One of two parallel cheeks that swing on a pin inside a crawler's track and carry its front wheel and two rollers. Positions are (toward the bow, off the ground) in mm from the pin's axis.
- Pin bush at (0, 0): 30 outside, pressed in, with a flange 2.8 thick on the outer face. Load 5.8 kN.
- Wheel axle, 20 diameter, at (254, 34); it is adjusted 12 fore and aft.
- Roller screws M8 at (194, -84.5) and (-124, -84.5).
- Screws M5 at (216, 10), (216, 58), (35, -12) and (35, -56).
- A fixed round spacer, 45 diameter, crosses at (100, 34). The swing must end at 2.5 to 3 degrees each way.
- A crosspiece's foot reaches up to -72 at 35 ahead.
- The cheeks' inner faces are 60 apart, between fixed rails 74 apart.
- Sea water; 40 a year.

Each cheek has 7 mm between its inner face and the rail. The bush's flange takes 2.8, so a 4 mm plate leaves 0.2 mm of side play. I laser-cut it from 6061-T6 and paint it.

The fixed spacer can serve as the stop, so I put a 55 mm hole round it. That leaves 5 mm all round at 105.6 mm from the pin: 5 / 105.6 is 2.7 degrees. No extra stop piece is needed.

The axle gets a slot 20.2 mm wide with 24 mm of travel. The other holes are plain laser cuts. The bush's seat is different: a press fit needs a truer bore, so it is milled to 30 mm with the plate screwed down. That comes after painting: 0.08 mm of paint on both faces would leave only 0.04 mm of the side play, so in the same setting the outer face is skimmed to 4 mm thick, in a 48 mm circle under the bush's 45 mm flange. A track's two cheeks face opposite ways, so 20 of the 40 are skimmed on the other side. Paint on the slot's walls would leave the axle as little, so they are masked, and coated with waterproof grease at assembly: sea water would eat the bare aluminium beside the stainless axle.

Windows take out metal between the load paths. At least 11 mm stays round the bush, so 5,800 / (2 x 11 x 4) = 66 MPa. The lower edge at the crosspiece is at -66, which clears its foot by 6 mm.

The model, in build123d:

```python
"""Rocker. Two of these, with a hanger and three axles between them, swing on a pin between the rails.
X runs toward the stern and Y off the ground; the pin's axis lies at (280, 134)."""

from math import atan2, hypot, pi, sqrt
from build123d import *

CLEAR = {3: 3.4, 4: 4.5, 5: 5.5, 6: 6.6, 8: 9.0, 10: 11.0, 12: 13.0}  # ISO 273 medium, but fine for M12
B6004 = (20, 42, 12)
TUBE_Y = (180, 530)
TRACK_Y = 404
AXLE_Z = 168
BELT_PITCH = 50.5
BELT_LINKS = 42
BELT_T = 6
LUG_H = 8.5
SPROCKET_TEETH = 11
PITCH_R = SPROCKET_TEETH * BELT_PITCH / (2 * pi)
ROLLER_D, ROLLER_SETBACK = 70, 60
BELT_INSIDE = LUG_H + BELT_T
ROLLER_Z = BELT_INSIDE + ROLLER_D / 2
WRAP_R = (ROLLER_D + BELT_T) / 2
RAMP_L = sqrt(ROLLER_SETBACK**2 + (AXLE_Z - ROLLER_Z) ** 2 - (PITCH_R - WRAP_R) ** 2)
RAMP = atan2(AXLE_Z - ROLLER_Z, ROLLER_SETBACK) - atan2(PITCH_R - WRAP_R, RAMP_L)
WHEELBASE = BELT_LINKS * BELT_PITCH / 2 - PITCH_R * (pi - RAMP) - RAMP_L - WRAP_R * RAMP + ROLLER_SETBACK
IDLER_Y, DRIVE_Y = TRACK_Y - WHEELBASE / 2, TRACK_Y + WHEELBASE / 2
ROLLER_Y = (IDLER_Y + ROLLER_SETBACK, TRACK_Y, DRIVE_Y - ROLLER_SETBACK)
RAIL_T = 4
RAIL_NOSE = 48
RAIL_HALF = 34
RAIL_LUG_R = 11
RAIL_LUG_FOOT = 40
ROCKER_WINDOW = (80, 138)
RAIL_WINDOW_H = 36
ROCKER_Y, ROCKER_Z = 280, round((AXLE_Z + PITCH_R + LUG_H + BELT_T / 2) / 2)
ROCKER_PIN_D = 25
ROCKER_BUSH = (ROCKER_PIN_D + 0.15, 30, 45, 2.8)  # bore, outside, flange and its thickness
ROCKER_STOP_D, ROCKER_RIM = 55, 14  # its hole round the front cross tube's spacer is its stop
AXLE_D = B6004[0]
CAM_R = 32
CAM_THROW = 12
CAM_BLOCK, CAM_BOLTS = (60, 12, 12), 48
CAM_BLOCK_Y = IDLER_Y + CAM_R + CAM_BLOCK[1] / 2
GUIDE_SPAN = ROLLER_Y[1] - ROLLER_Y[0]
GUIDE_Y = [y + GUIDE_SPAN / 2 for y in ROLLER_Y[:2]]
AXLE_SLEEVE = (8.4, 12, 18)
HANGER_BOLTS = 44
ROCKER_HANGER_Z = 100


def rounded(*corners):
    """An outline through corners (x, y) or (x, y, radius)."""
    face = Face(Wire.make_polygon([c[:2] for c in corners]))
    for x, y, radius in (c for c in corners if len(c) > 2):
        face = face.fillet_2d(radius, [min(face.vertices(), key=lambda v: hypot(v.X - x, v.Y - y))])
    return face if face.normal_at().Z > 0 else -face


BLOCK_SCREWS = [(CAM_BLOCK_Y, AXLE_Z + s * CAM_BOLTS / 2) for s in (1, -1)]
HANGER_SCREWS, ROCKER_SCREWS = ([(y, z + s * HANGER_BOLTS / 2) for s in (1, -1)] for y, z in ((GUIDE_Y[1], AXLE_Z), (GUIDE_Y[0], ROCKER_HANGER_Z)))


def roller_lug(y):
    low = ROLLER_Z - RAIL_LUG_R
    return rounded((y - RAIL_LUG_FOOT, AXLE_Z - RAIL_HALF), (y - RAIL_LUG_R, low, 10), (y + RAIL_LUG_R, low, 10), (y + RAIL_LUG_FOOT, AXLE_Z - RAIL_HALF))


def rocker_outline():
    """Without the bush's seat, which is bored."""
    nose, (front, middle, _), (tube, _) = IDLER_Y - RAIL_NOSE, ROLLER_Y, TUBE_Y
    (hanger, low), eye = ROCKER_SCREWS[1], ROCKER_BUSH[1] / 2 + ROCKER_RIM
    with BuildSketch() as outline:
        add(rounded((nose, AXLE_Z + RAIL_HALF, 8), (nose, AXLE_Z - RAIL_HALF, 8), (tube - RAIL_HALF, AXLE_Z - RAIL_HALF), (hanger - 14, low - 10, 14), (hanger + 14, low - 10),
                    (middle + 8, ROLLER_Z - RAIL_LUG_R - 2, 10), (middle + 14, ROLLER_Z + 4, 10), (ROCKER_Y + 14, ROCKER_Z + eye, eye), (tube + 14, AXLE_Z + RAIL_HALF)))
        add(roller_lug(front))
        with Locations((tube, AXLE_Z)):
            Circle(ROCKER_STOP_D / 2 + ROCKER_RIM)
            Circle(ROCKER_STOP_D / 2, mode=Mode.SUBTRACT)
        with Locations((IDLER_Y, AXLE_Z)):
            SlotCenterToCenter(2 * CAM_THROW, AXLE_D + 0.2, mode=Mode.SUBTRACT)
        with Locations((sum(ROCKER_WINDOW) / 2, AXLE_Z)):
            SlotOverall(ROCKER_WINDOW[1] - ROCKER_WINDOW[0], RAIL_WINDOW_H, mode=Mode.SUBTRACT)
        with Locations((front, (ROLLER_Z + AXLE_Z) / 2)):
            Circle(RAIL_WINDOW_H / 2, mode=Mode.SUBTRACT)
        add(rounded((hanger + 22, low + 2, 8), (middle - 34, ROLLER_Z + 14, 5), (ROCKER_Y + 38, ROCKER_Z - 12, 8), (hanger + 22, ROCKER_HANGER_Z, 8)), mode=Mode.SUBTRACT)
        with Locations((front, ROLLER_Z), (middle, ROLLER_Z)):
            Circle(AXLE_SLEEVE[0] / 2, mode=Mode.SUBTRACT)
        with Locations(*BLOCK_SCREWS, *ROCKER_SCREWS):
            Circle(CLEAR[5] / 2, mode=Mode.SUBTRACT)
    return outline.sketch


with BuildPart() as rocker:
    extrude(rocker_outline(), RAIL_T)
    with Locations((ROCKER_Y, ROCKER_Z)):
        Hole(ROCKER_BUSH[1] / 2)

result = rocker.part
```
